A cover is needed, 1,500 a year, to close the gear room of a planetary gearbox and hold its input bearing. Take the ring gear's rear face as datum, positive toward the motor. The ring gear offers a 67 mm bore with a 3 mm entry ramp; planet pins turn up to -25.1. The sealed 30 x 55 x 13 bearing stands from -15 to -2, held in front by a 55 x 2 bore circlip, and the input hub passes through it, its shaft circlip sweeping 39 mm. The motor adapter has a 94 mm bore and seats at +6. Four M4 screws at 45° on an 83 mm circle hold this cover alone, and their 7 mm heads may not stand above that seat. Four M5 screws at 0° and a 4 mm dowel at 202.5° pass through. Grease stays in at -25 to +90 °C.

Three diameters must agree here: the spigot in the ring gear, the bearing seat, and the rim that centres the adapter. All are turned in one chucking from thick 6061-T6 tube.

The bearing seat is 54.96 mm, 0.04 tight, so that it still grips when the aluminium warms to about 80 °C. At 90 °C the seat has outgrown the steel ring by 55 x 70 x 0.0000116 = 0.045 mm, so the ring is about 0.005 mm loose and may creep round, though shoulder and circlip still hold it in. Pressing the bearing in swells the spigot by about 0.025 mm, so it is cut to 66.945 and still slides into the 67 mm bore. Behind the bearing the bore narrows to 49 mm, which stops the outer ring yet clears the hub's circlip. A groove in front takes the bore circlip.

The flange is 6 mm thick. Counterbores 4.2 mm deep sink the M4 heads and leave 1.8 mm under them, which is thin but backed by the steel ring gear. The O-ring groove sits 5 mm inside the mouth, just past the ramp, so little air is trapped.

The model, in CadQuery:

```python
"""Input housing. Closes the gear room. It is centred in the ring gear, seats on its flange, and centres the input bearing and the adapter.

Z is the gearbox's axis and runs toward the motor. z = 0 is the gearbox's output mounting face, so the ring gear's rear face,
the brief's datum, lies at z = 102.
"""

import math
import cadquery as cq

BODY_L = 87
LEAD = 0.5  # lead-in chamfer of shaft ends, spigots and seats
BREAK = 0.2  # edge break
ROOT = 0.4
SEAL_LEAD_L = 3
SLIP_FIT = 0.03  # centring seats that go together by hand
SWELL = 0.025  # the input housing's spigot grows so much as its bearing is pressed in
DIAGONALS = (45, 135, 225, 315)
SQUARE = (0, 90, 180, 270)
HOUSING_SCREW_D, HOUSING_SCREW_CLEAR = 4, 4.5  # ISO 4762, class 10.9, 3.5 N m, with thread locker
ADAPTER_SCREW_CLEAR = 5.5  # ISO 4762, class 10.9, 7 N m, with thread locker
IN_BEARING_OUTER, IN_BEARING_WIDTH, IN_BEARING_FIT = 55, 13, 0.04  # 6006-2RS C4; fit: in its seat
IN_BORE_CLIP_GROOVE, IN_BORE_CLIP_SLOT = 58, 2.15  # DIN 472; groove and slot: diameter and width of its groove
O_RING_DEEP = 1.5
O_RING_SLOT = 2.8
FLANGE_PCD = 83
HOUSING_END_AT = BODY_L + 12
RING_FLANGE_END_AT = HOUSING_END_AT + 3
INPUT_END_AT = RING_FLANGE_END_AT + 6
CENTRING_D = 94  # the adapter's seat, on the input housing alone
HOUSING_SINK_D, HOUSING_SINK = 8, HOUSING_SCREW_D + 0.2  # the heads lie under the adapter's seat
LOCATING_ANGLES = (202.5,)
LOCATING_FREE_D = 4.2
RING_BORE = 67
INPUT_AT, IN_BEARING_AT, ABUTMENT_D = 82, 87, 49
IN_BEARING_END_AT = IN_BEARING_AT + IN_BEARING_WIDTH
INPUT_SPIGOT_D = RING_BORE - SLIP_FIT - SWELL
INPUT_SEAL_AT = RING_FLANGE_END_AT - SEAL_LEAD_L - 2  # so near the mouth that it traps little air
INPUT_SEAL_D = RING_BORE - 2 * O_RING_DEEP


def half_section(*corners):
    """The sketch that a turned piece is revolved from; a corner is a diameter, a station, a chamfer and a radius."""
    points = [(d / 2, z) for d, z, _, _ in corners]
    section = cq.Sketch().polygon(points + points[:1])
    for d, z, chamfer, radius in corners:
        vertex = cq.selectors.NearestToPointSelector((d / 2, z, 0))
        if chamfer:
            section = section.reset().vertices(vertex).chamfer(chamfer)
        if radius:
            section = section.reset().vertices(vertex).fillet(radius)
    return section.reset()


def groove(inner_d, outer_d, at, width):
    """The ring that a turned groove takes away, from the station at toward the motor."""
    return cq.Workplane("XY", origin=(0, 0, at)).circle(outer_d / 2).circle(inner_d / 2).extrude(width)


def on_circle(pcd, angles):
    return [(pcd / 2 * math.cos(math.radians(a)), pcd / 2 * math.sin(math.radians(a))) for a in angles]


seat, flange = IN_BEARING_OUTER - IN_BEARING_FIT, CENTRING_D - SLIP_FIT
section = half_section(
    (seat, INPUT_AT, LEAD, 0),
    (INPUT_SPIGOT_D, INPUT_AT, LEAD, 0),
    (INPUT_SPIGOT_D, RING_FLANGE_END_AT, 0, ROOT),
    (flange, RING_FLANGE_END_AT, BREAK, 0),
    (flange, INPUT_END_AT, LEAD, 0),
    (ABUTMENT_D, INPUT_END_AT, LEAD, 0),
    (ABUTMENT_D, IN_BEARING_END_AT, BREAK, 0),
    (seat, IN_BEARING_END_AT, 0, ROOT),
)
housing = (
    cq.Workplane("XZ").placeSketch(section).revolve(360, (0, 0, 0), (0, 1, 0))
    .cut(groove(seat, IN_BORE_CLIP_GROOVE, IN_BEARING_AT - IN_BORE_CLIP_SLOT, IN_BORE_CLIP_SLOT))
    .cut(groove(INPUT_SEAL_D, INPUT_SPIGOT_D, INPUT_SEAL_AT - O_RING_SLOT / 2, O_RING_SLOT))
)
housing = (
    housing.faces(">Z").workplane(origin=(0, 0, INPUT_END_AT))
    .pushPoints(on_circle(FLANGE_PCD, DIAGONALS)).cboreHole(HOUSING_SCREW_CLEAR, HOUSING_SINK_D, HOUSING_SINK)
    .pushPoints(on_circle(FLANGE_PCD, SQUARE)).hole(ADAPTER_SCREW_CLEAR)
    .pushPoints(on_circle(FLANGE_PCD, LOCATING_ANGLES)).hole(LOCATING_FREE_D)
)

result = housing
```
